In an electric cylinder the servo motor's rotor is hollow, because a 27 mm ball nut retracts inside it. This part is the rotor's body: it carries the magnets and passes up to 4.5 N m to a hub at its rear, at 3,660 rpm. From its front end, a bearing of 35 mm bore sits from 5 to 12 mm. Eight rows of 32° magnets, 33 mm inside and 36.6 mm outside, lie from 26 to 102 mm, under a band that brings them to 37 mm. The nut comes back to 130.5 mm. A stop bearing of 29.8 mm diameter starts at 132 mm, followed by a 27 mm bumper, and the hub's 30.04 mm spigot fills the last 7 mm to 150 mm. The stator's bore is 38 mm, and the magnets pull toward it during assembly. A tool must be able to hold the rotor from the front. Build quantity: 1,000 yearly.

The tube is also the magnets' yoke, so it must be magnetic steel with an even wall. S355 drawn tube is bored true to 28 mm, which clears the nut by 0.5 mm all round and leaves 2.5 mm under the magnets. Half a magnet is 4.9 mm wide, so at 0.8 T in the gap that wall carries 0.8 × 4.9 / 2.5 = 1.6 T.

At the rear the bore opens to 30 mm from 132 mm on. Its step keeps the stop bearing in place, and the hub presses in behind. On about 660 mm² of seat, 4.5 N m is only 0.45 MPa of shear, so press and retaining compound suffice.

The journal is ground to 34.98 mm. Behind it a 37.6 mm collar stands 0.3 mm above the band, so it touches the stator first and protects the magnets when the two are slid together. A small step at 26 mm locates the magnets. Two 5 mm slots in the nose take the holding tool.

The part in CadQuery (millimetres):

```python
"""Rotor tube."""

import cadquery as cq

BREAK = 0.3  # broken edge
LEAD_IN = 0.5
STATOR_BORE = 38
X_STACK = 272
MAGNET_T = 1.8
AIR_GAP, BAND_T = 0.5, 0.2
ROTOR_OD = STATOR_BORE - 2 * AIR_GAP
ROTOR_D = ROTOR_OD - 2 * (BAND_T + MAGNET_T)  # the magnets' seat
ROTOR_BORE, MAGNET_STOP_D = 28, 34.4  # bored true to the journal: the nut runs in it, and the wall must be even for flux and balance
COLLAR_D, COLLAR_L = 37.6, 12  # stouter than the band and ahead of it: it pilots the rotor through the stator until the journal is in its bearing
ROTOR_NOSE_D, ROTOR_NOSE_L = 34.4, 4
PEG_SLOT_W, PEG_SLOT_DEPTH, PEG_SLOTS = 5, 3, 2  # in the nose: they hold the rotor while its nuts are tightened, and clock the magnets' comb
FRONT_BEARING = (35, 47, 7)
X_FRONT_BEARING = 251
JOURNAL_PLAY = 0.02
FRONT_JOURNAL = FRONT_BEARING[0] - JOURNAL_PLAY
X_ROTOR = X_FRONT_BEARING - ROTOR_NOSE_L - 1
ROTOR_COLLAR, ROTOR_MAGNETS = X_FRONT_BEARING + FRONT_BEARING[2] - X_ROTOR, X_STACK - X_ROTOR  # from the rotor's front end
X_HUB = 389
HUB_SEAT_D = 30
HUB_SEAT_L = 7
ROTOR_L = X_HUB + HUB_SEAT_L - X_ROTOR
NEEDLE_D = 2
RACE_T = 1
REAR_BUMPER_T = 8
HUB_RECESS = 1
X_REAR_BUMPER = X_HUB + HUB_RECESS - REAR_BUMPER_T
X_NEEDLES = X_REAR_BUMPER - RACE_T - NEEDLE_D
X_REAR_STOP = X_NEEDLES - RACE_T
BUMPER_SEAT = X_REAR_STOP - X_ROTOR


def half_section(*outline):
    """The sketch to revolve about z."""
    return cq.Workplane("XZ").polyline([(d / 2, z) for d, z in outline]).close()


tube = half_section(
    (ROTOR_BORE, 0), (ROTOR_NOSE_D, 0), (ROTOR_NOSE_D, ROTOR_NOSE_L - 1), (FRONT_JOURNAL, ROTOR_NOSE_L),
    (FRONT_JOURNAL, ROTOR_COLLAR), (COLLAR_D, ROTOR_COLLAR), (COLLAR_D, ROTOR_COLLAR + COLLAR_L),
    (MAGNET_STOP_D, ROTOR_COLLAR + COLLAR_L), (MAGNET_STOP_D, ROTOR_MAGNETS), (ROTOR_D, ROTOR_MAGNETS),
    (ROTOR_D, ROTOR_L), (HUB_SEAT_D, ROTOR_L), (HUB_SEAT_D, BUMPER_SEAT), (ROTOR_BORE, BUMPER_SEAT),
).revolve(360, (0, 0, 0), (0, 1, 0))

tube = tube.faces("<Z").edges().chamfer(LEAD_IN)
tube = tube.faces(">Z").edges().chamfer(BREAK)
# the collar's front edge
tube = tube.edges("%CIRCLE").edges(cq.selectors.RadiusNthSelector(-1)).edges("<Z").chamfer(BREAK)

peg_slots = (
    cq.Workplane("XY")
    .polarArray(ROTOR_NOSE_D / 2, 0, 360, PEG_SLOTS)
    .rect(ROTOR_NOSE_D / 2, PEG_SLOT_W)
    .extrude(PEG_SLOT_DEPTH)
)

result = tube.cut(peg_slots)
```
